- Push pin of an overcurrent release: it carries the solenoid plunger's stroke out through the fixed core to a paddle that trips a circuit breaker.
- Datum: the front face of the solenoid's yoke, plunger at rest; distances run rearward.
- Plunger: steel, with a 3 mm hole that opens at 10 mm and runs 7 mm forward. The pin is fixed there.
- Return spring: round the pin from 10 to 40 mm, 4.4 mm inside.
- Core: steel, bored 4.2 mm from 40 to 57 mm, where it ends. The pin must also stop the plunger at rest, against the spring.
- Paddle: the stroke is 15 mm, and at its end the tip must stand at 82 mm. The paddle tilts 10° meanwhile and slides over the tip.
- Push: 10 N, rising to 40 N. The pin must not weaken the magnet.
- Indoors, up to 40 °C.
- 4,000 a year, two in each breaker.

A pin of ordinary steel would bridge the gap between plunger and core and carry flux past it, which costs pull. Stainless 303 carries practically none, and it turns well from bar. It is passivated.

Spring and core set the diameter. At 4 mm the pin has 0.1 mm all round in the core, which guides it, and 0.2 mm inside the spring. Strength doesn't decide: 40 N on the thinnest part behind the core, 3.2 mm across, is 40 / 8 = 5 MPa. The tilted paddle also pushes the tip sideways, with at most 40 × tan 10° = 7 N. At the end of the stroke the tip stands 82 - 57 = 25 mm behind the core, so the 4 mm pin bends there with 7 × 25 / 6.3 = 28 MPa. Stainless 303 yields at 190 MPa or more.

The front 6 mm is stepped down to 3.03 mm and pressed into the plunger. The step meets the floor of the plunger's bore, so the push doesn't rest on the press fit.

The tip must reach 82 mm after 15 mm of stroke, so it rests at 67 and the pin is 63 mm long. It is rounded almost to a half ball, because the paddle tilts and slides on it.

A groove at 57 mm takes a clip, fitted once the pin is through. The clip meets the core's rear face and is the rest stop.

CAD program (build123d, mm):

```python
"""Release pin."""

import math
from build123d import *

def sin(angle):
    return math.sin(math.radians(angle))


def cos(angle):
    return math.cos(math.radians(angle))


PRESS = 0.03
E_CLIP = {3.2: (7, 0.6), 4: (9, 0.7), 7: (14, 0.9), 9: (18.5, 1.1)}  # DIN 6799, by groove: outside, thickness
COIL_SHELF_Z = 321
COIL_PLATE_T = 2
COIL_BASE_Z = COIL_SHELF_Z + COIL_PLATE_T
TRIP_SHAFT, CLOSE_SHAFT = (88, 303), (132, 303)
HALF_PUSH = 10
PADDLE_T = 2.5
PADDLE_FLAT = 6
END_FLAT = 3.5
TRIP_PADDLE_T = 1.5
COIL_Y = 15
COIL_H = 36
COIL_L = 56
COIL_STROKE = 8
COIL_Z, COIL_PIN_R = COIL_BASE_Z + COIL_H / 2, 2
COIL_FLANGE_T = 1
PLUNGER_SPRING = (5.4, 0.5, 30)
SPRING_FLOOR = 40
PIN_SEAT_D = 3
PIN_SEAT_L = 6
COIL_CLIP = 3.2
SPRING_START = SPRING_FLOOR - PLUNGER_SPRING[2]
RELEASE_ZS = (350, 383)
RELEASE_STROKE = 15
RELEASE_PROUD = 13


def pin_end(shaft, z, face=END_FLAT + TRIP_PADDLE_T):
    """The y that a coil's pin at height z reaches when it has turned a half-shaft to just short of its stop."""
    return shaft[0] + ((z - shaft[1]) * sin(HALF_PUSH) - face - COIL_PIN_R) / cos(HALF_PUSH) + COIL_PIN_R


PANEL_T = 1.5
FASCIA_DEPTH = 18.5
RECESS_DEPTH = 3
BUTTON_DEPTH = 9
BUTTON_TRAVEL = 8.5
BUTTON_WALL = 2
BUTTON_Y = RECESS_DEPTH - FASCIA_DEPTH - PANEL_T - 1
BUTTON_FLOOR_Y = BUTTON_Y + BUTTON_DEPTH + BUTTON_TRAVEL
BUTTON_END_Y = BUTTON_FLOOR_Y + BUTTON_WALL
PLUNGER_Y = BUTTON_END_Y + 3.7 + BUTTON_TRAVEL - COIL_STROKE  # behind the button's washer and screw head
SOLENOIDS = {  # from the frame's front: the plunger's face, the pin's tip; the stroke
    **{name: (PLUNGER_Y - COIL_Y, pin_end(shaft, COIL_Z, PADDLE_FLAT + thick) - COIL_STROKE - COIL_Y, COIL_STROKE)
       for name, shaft, thick in (("closing", CLOSE_SHAFT, PADDLE_T), ("trip", TRIP_SHAFT, TRIP_PADDLE_T))},
    "release": (-RELEASE_PROUD, pin_end(TRIP_SHAFT, RELEASE_ZS[1]) - RELEASE_STROKE - COIL_Y, RELEASE_STROKE),
}


def outline(*corners):
    """A face through corners (u, v) or (u, v, radius)."""
    spans = []
    for before, here, after in zip(corners[-1:] + corners[:-1], corners, corners[1:] + corners[:1]):
        point, radius = Vector(here[:2]), here[2] if len(here) > 2 else 0
        if not radius:
            spans.append((point,))
            continue
        back, ahead = (Vector(before[:2]) - point).normalized(), (Vector(after[:2]) - point).normalized()
        half = math.acos(back.dot(ahead)) / 2
        leg, rise = radius / math.tan(half), radius / math.sin(half) - radius
        spans.append((point + back * leg, point + (back + ahead).normalized() * rise, point + ahead * leg))
    edges = []
    for span, following in zip(spans, spans[1:] + spans[:1]):
        if len(span) == 3:
            edges.append(Edge.make_three_point_arc(*span))
        if (following[0] - span[-1]).length > 1e-6:
            edges.append(Edge.make_line(span[-1], following[0]))
    return upward(edges)


def upward(edges):
    face = Face(Wire(edges))
    return face if face.normal_at().Z > 0 else -face


def contour(*corners):
    """Half the section of a turned piece, corners (radius, height)."""
    return Plane.XZ * outline(*corners)


def window(u0, v0, u1, v1, radius=0):
    return outline((u0, v0, radius), (u1, v0, radius), (u1, v1, radius), (u0, v1, radius))


def groove(d, start, width, outside=25):
    revolve(Plane.XZ * window(d / 2, start, outside / 2, start + width), mode=Mode.SUBTRACT)


def clip_groove(size, face, way):
    """The groove for an E-clip that stands against a face, on the side way."""
    groove(size, face, way * (E_CLIP[size][1] + 0.05))


kind = "release"

r, seat, start, tip = COIL_PIN_R, (PIN_SEAT_D + PRESS) / 2, SPRING_START - PIN_SEAT_L, SOLENOIDS[kind][1]
with BuildPart() as pin:
    revolve(contour((0, start), (seat - 0.3, start), (seat, start + 0.3), (seat, SPRING_START), (r, SPRING_START), (r, tip, r - 0.05), (0, tip)))
    clip_groove(COIL_CLIP, COIL_L + COIL_FLANGE_T, 1)

result = pin.part
```
